This is the lid over the filling opening of a screw hopper. The operator should see the level of the screws without opening it, and lift it with one finger.

It lies in a frame whose recess is 117 x 77 mm with R3.5 corners and 4 mm deep, and it should end flush with the top. Under the recess is the opening itself, 108 x 68 mm. Measured from the middle of the opening, with y toward the back, two bought hinges have their pins at y = 38.25. Their leaves lie on the lid with 2.9 mm holes at x = ±32 and ±50, y = 29.75, for M2.5 screws with nuts underneath. The lid swings open by 170 degrees. The only load is its own weight and a careless hand. We build 400 machines a year with one lid each.

The level must be visible, so the lid is clear acrylic. A 4 mm sheet fills the recess to the top and is stiff enough over a 108 mm opening for a hand. Laser cutting leaves a clean edge on acrylic that needs no polishing, and there is no mould to pay for.

The pane is 116 x 76 mm with R3 corners, which leaves 0.5 mm all round for the swing and for cutting error. The four hinge holes are drilled 2.9 mm. Their nuts hang below the pane, their middles at least 4 mm inside the opening's edge, so they clear the ledge when the lid shuts.

For lifting there is a 14 mm hole at y = -27 in place of a handle, so nothing stands up at the front. Its edge just meets the inner edge of the ledge, so the fingertip finds open space beneath the whole hole.

CAD program (CadQuery, mm):

```python
"""Lid. The middle of the opening lies at x = 0, y = 271, with y toward the back; z = 0 is the pane's underside."""

import cadquery as cq

LID_W = 116
LID_Y0 = 233
LID_Y1 = 309
LID_T = 4
LID_PLAY = 0.5
FINGER_D, FINGER_Y = 14, 244
HINGE_X, HINGE_Y = (-41, 41), LID_Y1 + LID_PLAY / 2
HINGE_HOLE_OUT = 8.5
HINGE_HOLE_ALONG = 9
CLEARANCE = {2: 2.2, 2.5: 2.9, 3: 3.4, 4: 4.5, 5: 5.5}

FILL_AT = (0, (LID_Y0 + LID_Y1) / 2)

LID_HOLES = [(x + k * HINGE_HOLE_ALONG, HINGE_Y - HINGE_HOLE_OUT) for x in HINGE_X for k in (-1, 1)]

lid = (
    cq.Workplane("XY")
    .center(*FILL_AT)
    .rect(LID_W, LID_Y1 - LID_Y0)
    .extrude(LID_T)
    .edges("|Z")
    .fillet(3)
    .faces(">Z")
    .workplane(origin=(0, 0, LID_T))
    .pushPoints([(0, FINGER_Y)])
    .hole(FINGER_D)
    .pushPoints(LID_HOLES)
    .hole(CLEARANCE[2.5])
)

result = lid
```
